- Purpose: presses both ends of a toothed drive belt into a grooved aluminium clamp, so that they can't slip.
- Belt: 36 wide; its back stands 2.5 above the clamp's face. Fourteen teeth of each end lie in the grooves.
- Clamp: face 52 x 224. From its centre, twelve holes for M5 at ±21.5 across and ±20, ±60, ±100 along. The screw heads are on the clamp's far side, 19.3 below the face; the screws are 25 long.
- Room above the clamp's face: 6.4, then the carriage.
- Load: up to 4.4 kN in a belt end during an emergency stop.
- Yearly need: 80.

With only 6.4 mm of room there is no place for nuts, so the plate itself has to hold the threads. I mill it from 6 mm bright flat C45 to 52 x 224 mm. Steel gives twelve M5 threads of full 6 mm depth. It also bends a third as much as aluminium would between screw rows 43 mm apart.

A belt end slips when its teeth climb out of the grooves. The milled channel is therefore 2.3 mm deep, 0.2 less than the belt's back stands up, and the plate squeezes the belt as it closes on the clamp's face. The face stops the screws from crushing it further. The channel is 36.5 mm wide, so its sides also hold both belt edges.

The 25 mm screws end just below the plate's outer face and can't touch the carriage.

CAD program (CadQuery, mm):

```python
"""Clamp plate. The clamp's face lies at y = 29.76, as y counts from the middle between the belt's two strands; z runs along the belt."""

import math
import cadquery as cq

TEETH, BELT_PITCH, BELT_W, BELT_BACK, PITCH_LINE = 24, 8, 36, 2.5, 0.8  # ISO 13050 G8M
PITCH_D = TEETH * BELT_PITCH / math.pi
PULLEY_D = round(PITCH_D - 2 * PITCH_LINE, 2)
BELT_BACK_Y = PULLEY_D / 2 + BELT_BACK
CLAMP_GROOVES = 28
CLAMP_W = 52
CLAMP_PLATE_T = 6
CLAMP_SQUEEZE = 0.2
CLAMP_CHANNEL_W = BELT_W + 0.5
CLAMP_L, CLAMP_FACE_Y = CLAMP_GROOVES * BELT_PITCH, PULLEY_D / 2
CLAMP_SCREWS = [(x, z) for x in (-21.5, 21.5) for z in range(-100, 101, 40)]

# Twelve screws draw it onto the clamp: its channel squeezes the belt's back and holds both edges
plate = (
    cq.Workplane("XY")
    .polyline([
        (-CLAMP_W / 2, CLAMP_FACE_Y),
        (-CLAMP_CHANNEL_W / 2, CLAMP_FACE_Y),
        (-CLAMP_CHANNEL_W / 2, BELT_BACK_Y - CLAMP_SQUEEZE),
        (CLAMP_CHANNEL_W / 2, BELT_BACK_Y - CLAMP_SQUEEZE),
        (CLAMP_CHANNEL_W / 2, CLAMP_FACE_Y),
        (CLAMP_W / 2, CLAMP_FACE_Y),
        (CLAMP_W / 2, CLAMP_FACE_Y + CLAMP_PLATE_T),
        (-CLAMP_W / 2, CLAMP_FACE_Y + CLAMP_PLATE_T),
    ])
    .close()
    .extrude(CLAMP_L / 2, both=True)
    .copyWorkplane(cq.Workplane("XZ", origin=(0, CLAMP_FACE_Y, 0)))
    .pushPoints(CLAMP_SCREWS)
    .hole(5, CLAMP_PLATE_T)
)

result = plate
```
